A removable steel hatch, 594 mm long and 15 mm thick, closes an opening in the deck of a 20 t transfer cart, and the whole load may stand on it. Design the stiffener that runs lengthwise under it and brings the load to two fixed bearers. Measured from the middle of the hatch's underside, the bearers' flat tops lie 55 mm down and reach from 280 to 305 mm out at each end. The hatch is lowered straight in, and an electrical box leaves 150 mm of depth below the plate. The worst-placed stiffener takes 78 kN spread along its length. Indoors, dusty; 200 a year.

The supports are about 577 mm apart, so 78 kN spread evenly gives 78 × 577 / 8 = 5.6 kN m. A bar only 55 mm deep and 20 thick would see about 560 MPa. I therefore make the middle 100 mm deep, which brings it to 168 MPa even if the hatch plate adds nothing.

At the ends the rib must rise to the bearers, so it tapers to feet 55 mm deep. Each foot overlaps its bearer by 17 mm. Half the load on 17 × 20 mm presses with 115 MPa, which S235 carries. A 20 mm radius eases the inner corner where foot meets taper, and it starts clear of the bearer. The deep part stays well inside the bearers, so the hatch drops in freely.

The outline is laser cut from 20 mm plate in one pass, feet included, and needs no machining before it is welded to the hatch.

CAD program (FreeCAD, mm):

```python
"""Hatch rib. As long as the hatch; its feet stand on the two bearers."""

import FreeCAD as App
import Part
from FreeCAD import Vector

HATCH_L = 600
HATCH_GAP = 3
RIB_T = 20
RIB_H = 100
RIB_TAPER = 120
RIB_END, RIB_FOOT = 55, 25  # depth and length of the foot with which each end of a rib stands on its bearer


def outline(*corners):
    """A face through corners (x, y)."""
    points = [Vector(x, y, 0) for x, y in corners]
    return Part.Face(Part.makePolygon(points + points[:1]))


def plate(shape, thickness):
    """A flat piece about z = 0."""
    return shape.translated(Vector(0, 0, -thickness / 2)).extrude(Vector(0, 0, thickness))


end = HATCH_L / 2 - HATCH_GAP
foot = (end - RIB_FOOT, -RIB_END)
taper = (end - RIB_TAPER, -RIB_H)
half = [(end, 0), (end, -RIB_END), foot, taper]

result = plate(outline(*half, *[(-x, y) for x, y in half[::-1]]), RIB_T)

for (x, y), radius in ((foot, 20), (taper, 50)):
    edges = [
        e for e in result.Edges
        if abs(abs(e.CenterOfMass.x) - x) < 0.01 and abs(e.CenterOfMass.y - y) < 0.01
    ]
    result = result.makeFillet(radius, edges)

Part.show(result)
```
